- Centre of a framed, painted drawer front on a vanity; five upright planks in look. The knob is on it, and it joins the front to the drawer box.
- Datum: centre of the frame's opening, at the frame's back face.
- Opening 185.75 wide, 67 high; frame 17 thick, with a groove 8 deep and 6.2 wide, its middle 9 in front of the datum face.
- Behind, touching the datum face: the box's 12 mm wall, with 8 mm holes at the centre and 75 to each side, under washers 1.2 thick.
- Knob with M4 thread at the centre.
- The front must shift 2 mm each way for lining up.
- Pulled by hand, with up to 320 N in the drawer. Steam and splashes.
- Six per cabinet: 12,000 a year.

The pull should go straight into the box and not through the frame's glue. So the panel is thick enough to bear on the box's wall: 12 mm MDF, flush with the frame behind and 5 mm sunk in front. Its edges are cut down to 6 mm tongues, which go 7.5 into the groove and are glued there.

The knob's screw passes through a 4.5 mm hole in the centre and clamps wall, panel and knob together. Two 4 x 22 screws, 75 to each side, stop the front from turning. They enter the panel by 8.8 and leave 3.2 mm before the face. All three pass through the wall's larger holes, so slackening them lets the front shift.

V grooves 2 deep, 37 apart, form the planks and run out at the frame, to keep water from the joint. The knob stands on the middle plank.

The part in FreeCAD (millimetres):

```python
"""Drawer panel."""

import FreeCAD as App
import Part
from FreeCAD import Vector

WIDTH = 1200
LEG = 41
EASY = 0.5  # on each side of what drops in between sawn or solid pieces
FRONT_T, DRAWER_H, GAP, FRAME = 17, 157, 3, 45
RECESS = 5
PANEL_T = 6
TONGUE = 7.5
PLANKS, VEE = 5, 2  # planks in a panel, depth of the V between them
KNOB_M = 4
PLY = 12
FIX_PITCH = 150
FIX_WASHER_T = 1.2
SPARE = 1  # a hole is this much deeper than what goes into it
PILOT = {3.5: 2.5, 4: 2.8}
CLEAR = {3.5: 4, 4: 4.5}
FRONT_SCREW = (4, 22)
SIDES = (-1, 1)
IN_X = WIDTH / 2 - LEG
FRONT_W = (2 * IN_X - 5 * GAP) / 4
OPENING = FRONT_W - 2 * FRAME
GROOVE_Z = FRONT_T - RECESS - PANEL_T / 2


def pair(middle, pitch):
    return middle - pitch / 2, middle + pitch / 2


def pilot(screw, grip):
    """Diameter and depth of the pilot hole for a screw whose head stands grip over the wood."""
    return PILOT[screw[0]], round(screw[1] - grip + SPARE)


VEES = [(plank / PLANKS - 0.5) * OPENING for plank in range(1, PLANKS)]


def vee_end(front_height):
    """The V grooves run out at the frame, so that they lead no water into it."""
    return front_height / 2 - FRAME - VEE


def planked_panel(front_height):
    end = vee_end(front_height)
    top = FRONT_T - RECESS
    grooves = []
    for x in VEES:
        outline = Part.makePolygon([
            Vector(x + VEE, -end, top),
            Vector(x, -end, top + VEE),
            Vector(x - VEE, -end, top),
            Vector(x, -end, top - VEE),
            Vector(x + VEE, -end, top),
        ])
        grooves.append(Part.Face(outline).extrude(Vector(0, 2 * end, 0)))
    run_outs = [
        Part.makeCone(0, VEE, VEE, Vector(x, s * end, top - VEE)) for x in VEES for s in SIDES
    ]
    length = OPENING + 2 * TONGUE
    width = front_height - 2 * FRAME + 2 * TONGUE
    panel = Part.makeBox(
        length, width, PANEL_T, Vector(-length / 2, -width / 2, GROOVE_Z - PANEL_T / 2)
    )
    return panel.cut(grooves).cut(run_outs)


# flush behind, to bear on the box
back_l = OPENING - 2 * EASY
back_w = DRAWER_H - 2 * FRAME - 2 * EASY
back = Part.makeBox(back_l, back_w, GROOVE_Z, Vector(-back_l / 2, -back_w / 2, 0))

holes = [Part.makeCylinder(CLEAR[KNOB_M] / 2, FRONT_T)]
diameter, depth = pilot(FRONT_SCREW, PLY + FIX_WASHER_T)
for x in pair(0, FIX_PITCH):
    holes.append(Part.makeCylinder(diameter / 2, depth, Vector(x, 0, 0)))

result = planked_panel(DRAWER_H).fuse(back).cut(holes)
Part.show(result)
```
